Each side of the rover has a rocker: two tubular legs and an upright lever that turn together on one axle. Design the centre piece that joins them. All places count from the axle's axis.

- Axle: 19.98 mm journal, 20 mm long; an end screw clamps the piece against a shoulder.
- Legs: inside 46 high × 21 mm wide, starting 36 mm out. The front one slopes 15.5° down, the rear one 11.5° down.
- Link: a rod end with an M8 bolt, 85 mm above the axis, on the inboard face. It pulls fore or aft with 1.07 kN, and briefly with 1.8.
- Stops: two hardened 10 mm dowels, 31 mm ahead and behind, level with the axis. Together they take 100 N m. They stand out of the inboard face, and the load meets them 8.35 mm off it.

The front leg bends the joint with 110 N m. Legs must come off for repair. Outdoor use, dust. Four a year.

Everything lies in one plane, so the hub is a flat piece milled from 6061-T6 plate, 20.6 mm thick. That leaves 0.4 mm of play in the legs' 21 mm.

Two tongues, 45.6 mm high, reach 98 mm from the axis. Less their rounded ends, 54 mm of overlap turns 110 N m into a couple of about 2 kN, and M6 bolts keep the legs on: two in front, three behind.

The lever is 36 mm wide. A flute 4 mm deep in each face saves weight, and the section there still bears only 22 MPa of bending at the brief peak. The dowels are pressed into 9.98 mm holes. Each takes 100 / (2 × 0.031) = 1.6 kN, a mean of 7.8 MPa over the plate's thickness. The load acts 8.35 mm outside the plate, 18.65 mm from its middle, and so tilts the dowel: at the hole's mouth the pressure rises to 7.8 × (1 + 6 × 18.65 / 20.6) = 50 MPa, still far under the 276 MPa at which 6061-T6 yields.

Hollow corners of 7 mm beside the lever and 30 mm below the axle let an ordinary cutter run round the outline.

The part in build123d (millimetres):

```python
"""Rocker hub."""

import math
from build123d import *

def cos(angle):
    return math.cos(math.radians(angle))


def sin(angle):
    return math.sin(math.radians(angle))


def polar(length, angle, start=(0, 0)):
    return (start[0] + length * cos(angle), start[1] + length * sin(angle))


def heading(start, end):
    return math.degrees(math.atan2(end[1] - start[1], end[0] - start[0]))


def ring_of(diameter, count, first=0):
    return [polar(diameter / 2, first + 360 * k / count) for k in range(count)]


CLEAR = {3: 3.4, 4: 4.5, 5: 5.5, 6: 6.4, 8: 8.4}
TIGHT = 0.02  # the dowels' holes are this much under the dowels' nominal size
LEAD_IN = 0.5
LEG_H = 50
LEG_W = 25
LEG_WALL = 2
FRONT_SLOPE = -15.5
REAR_SLOPE = 191.5
FRONT_LEG_BOLTS, REAR_LEG_BOLTS = (62, 88), (48, 68, 88)
TONGUE_PLAY = 0.4  # in the raw tube
HUB_T, TONGUE_L = LEG_W - 2 * LEG_WALL - TONGUE_PLAY, 98
LEVER, LEVER_W = 85, 36
LEVER_FLUTE, LEVER_FLUTE_AT, LEVER_FLUTE_DEPTH = (44, 12), 48, 4  # in both faces
STOP_PIN = (10, 40)
STOP_PIN_R = 31
STOP_PINS = ring_of(2 * STOP_PIN_R, 2)
DOWN = (Align.CENTER, Align.CENTER, Align.MAX)


def wrap(*circles):
    """The outline drawn tight round circles (centre, radius), anticlockwise. A negative radius is a hollow corner, 0 a sharp one."""
    pairs = list(zip(circles, circles[1:] + circles[:1]))
    normals = [heading(a, b) - math.degrees(math.acos((r - s) / math.dist(a, b))) for (a, r), (b, s) in pairs]
    with BuildSketch() as sketch:
        with BuildLine():
            for ((a, r), (b, s)), before, after in zip(pairs, normals[-1:] + normals[:-1], normals):
                if r:
                    sweep = (after - before) % 360 if r > 0 else -((before - after) % 360)
                    ThreePointArc(polar(r, before, a), polar(r, before + sweep / 2, a), polar(r, after, a))
                Line(polar(r, after, a), polar(s, after, b))
        make_face()
    return sketch.sketch


def holes(points, diameter):
    with Locations(*points):
        Hole(diameter / 2)


def lead_in(diameter, *mouths):
    """Chamfers a bore at each of its mouths."""
    with Locations(*mouths):
        Cone(diameter / 2, diameter / 2 + LEAD_IN, LEAD_IN, align=DOWN, mode=Mode.SUBTRACT)


def both_faces(half):
    return Pos(0, 0, half), Pos(0, 0, -half) * FLIP


FLIP = Rot(180, 0, 0)
HUB_BOLTS = [*(polar(r, FRONT_SLOPE) for r in FRONT_LEG_BOLTS), *(polar(r, REAR_SLOPE) for r in REAR_LEG_BOLTS)]


def rocker_hub_outline():
    half, nose, root = (LEG_H - TONGUE_PLAY) / 2 - LEG_WALL, 8, 7
    tongue = lambda slope, side: (polar(half - nose, slope + 90 * side, polar(TONGUE_L - nose, slope)), nose)
    beside_lever = lambda slope, side: ((side * (LEVER_W / 2 + root), (half + root) / abs(cos(slope)) - (LEVER_W / 2 + root) * abs(math.tan(math.radians(slope)))), -root)
    lever_top = lambda side: ((side * (LEVER_W / 2 - nose), LEVER + 5), nose)
    crotch = polar((half + 30) / sin((FRONT_SLOPE + 360 - REAR_SLOPE) / 2), (FRONT_SLOPE + REAR_SLOPE) / 2 + 180)
    return wrap(tongue(FRONT_SLOPE, -1), tongue(FRONT_SLOPE, 1), beside_lever(FRONT_SLOPE, 1), lever_top(1), lever_top(-1),
                beside_lever(REAR_SLOPE, -1), tongue(REAR_SLOPE, -1), tongue(REAR_SLOPE, 1), (crotch, -30))


def lever_flute(way=1):
    with BuildSketch() as sketch:
        with Locations((0, way * LEVER_FLUTE_AT)):
            SlotOverall(*LEVER_FLUTE, rotation=90)
    return sketch.sketch


with BuildPart() as hub:
    extrude(rocker_hub_outline(), HUB_T / 2, both=True)
    for way in (1, -1):
        extrude(Plane.XY.offset(way * HUB_T / 2) * lever_flute(), LEVER_FLUTE_DEPTH, dir=(0, 0, -way), mode=Mode.SUBTRACT)
    holes([(0, 0)], 20)
    lead_in(20, *both_faces(HUB_T / 2))
    holes([(0, LEVER)], 8)
    holes(STOP_PINS, STOP_PIN[0] - TIGHT)
    holes(HUB_BOLTS, CLEAR[6])

result = hub.part
```
